Four instruments in a UAV's camera ball must stay aligned with each other. They need a common carrier that slides in from the front with the faceplate.

Datum: the ball's centre; x backward, y sideways, z up. Seats on z 0: zoom camera, M3 at x 47, y −27 and 3; rangefinder, x 6, y 42 and 54. Seats facing down on z −6: thermal imager, x 31, y −29 and −5; wide camera, x 18, y 31 and 49; trim weight, x 66, y −20 and 20. A converter is taped and a small sensor glued on top, and leads go from there to the lower cameras.

The faceplate's back is at x −51; its M3 screws come at y ±62, z −3. The ball is 94 in radius inside. Its mouth is 136 wide, and shaft bosses of 24 radius reach in to y ±62. A slot at the rear, from x 84 to 91.5, 6.2 high, 24 wide and open at its sides, can steady a tail.

Everything on it weighs about 0.5 kg; landings give 6 g. 24 a year.

The seats face up on z 0 and down on z −6, so one flat plate of 6 mm carries all four instruments and no joint can shift between them. It is laser-cut from 6061-T6 and tapped.

The same 6 mm lets the faceplate's screws go straight into the front edge: an M3 thread leaves 1.5 of metal above and below.

The outline follows the ball. It is 132 wide at the faceplate, to reach the screws and still pass the mouth. From x −29 it is 118 wide, 3 clear of each shaft boss. Then it tapers to a tail 20 wide at x 90, which enters the slot, so the plate is held at both ends against the 38 N of a hard landing: 29 from what it carries and 9 from its own 0.15 kg.

Four windows take out about 80 g, and leads to the lower cameras pass through the smallest. Ten M3 threads take the instruments and the trim weight.

CAD program (CadQuery, mm):

```python
"""Optical bench. Its underside is drawn on z = 0, which is z -6 from the ball's centre."""

import cadquery as cq

BALL_FRONT = -50
FACE_T = 5
GASKET_GAP = 1
BENCH_SCREWS, BENCH_T = [(-62, -3), (62, -3)], 6
CAMERA_SCREWS = {"zoom": [(47, -27), (47, 3)], "range": [(6, 42), (6, 54)], "wide": [(18, 31), (18, 49)], "thermal": [(31, -29), (31, -5)]}
TRIM_X = 66
TRIM_SCREWS = (-20, 20)
BENCH_END = 90


def plate(corners, thickness):
    """A flat piece on z = 0 through corners (u, v) or (u, v, radius)."""
    piece = cq.Workplane("XY").polyline([c[:2] for c in corners]).close().extrude(thickness)
    for u, v, radius in (c for c in corners if len(c) > 2):
        piece = piece.edges(cq.selectors.NearestToPointSelector((u, v, thickness / 2))).fillet(radius)
    return piece


def oblong(u0, u1, v0, v1, radius):
    return (
        cq.Workplane("XY", origin=((u0 + u1) / 2, (v0 + v1) / 2, 0))
        .rect(u1 - u0, v1 - v0)
        .extrude(BENCH_T)
        .edges("|Z")
        .fillet(radius)
    )


PITCH = {2: 0.4, 2.5: 0.45, 3: 0.5, 4: 0.7, 5: 0.8, 6: 1, 8: 1.25}


def tapped(point, d, depth):
    """A blind tapped hole in +x from that point, with the drill's run-on."""
    core, end = (d - PITCH[d]) / 2, depth + 2
    return (
        cq.Workplane(cq.Plane(origin=point, xDir=(0, 1, 0), normal=(0, 0, 1)))
        .polyline([(0, 1), (d / 2, 1), (d / 2, -depth), (core, -depth), (core, -end), (0, -end - 0.6 * core)])
        .close()
        .revolve(360, (0, 0, 0), (0, 1, 0))
    )


FACE_X = BALL_FRONT - GASKET_GAP - FACE_T


def bench_outline():
    x = FACE_X + FACE_T
    right = [(BENCH_END, 10, 3), (78, 28, 6), (54, 36, 8), (26, 59, 6), (x + 22, 59, 3), (x + 17, 66, 3), (x, 66)]
    return right + [(u, -v, *rest) for u, v, *rest in reversed(right)]


def bench_windows():
    return [oblong(-42, -6, -50, -8, 6), oblong(-42, -6, 2, 50, 6), oblong(0, 22, -48, 20, 6), oblong(30, 48, 14, 30, 6)]


def trim_screws():
    return [(TRIM_X, y) for y in TRIM_SCREWS]


bench = plate(bench_outline(), BENCH_T)
for window in bench_windows():
    bench = bench.cut(window)

bench = (
    bench.faces(">Z")
    .workplane(origin=(0, 0, 0))
    .pushPoints([p for screws in (*CAMERA_SCREWS.values(), trim_screws()) for p in screws])
    .hole(3)
)

for y, z in BENCH_SCREWS:
    bench = bench.cut(tapped((FACE_X + FACE_T, y, z + BENCH_T), 3, 8))

result = bench
```
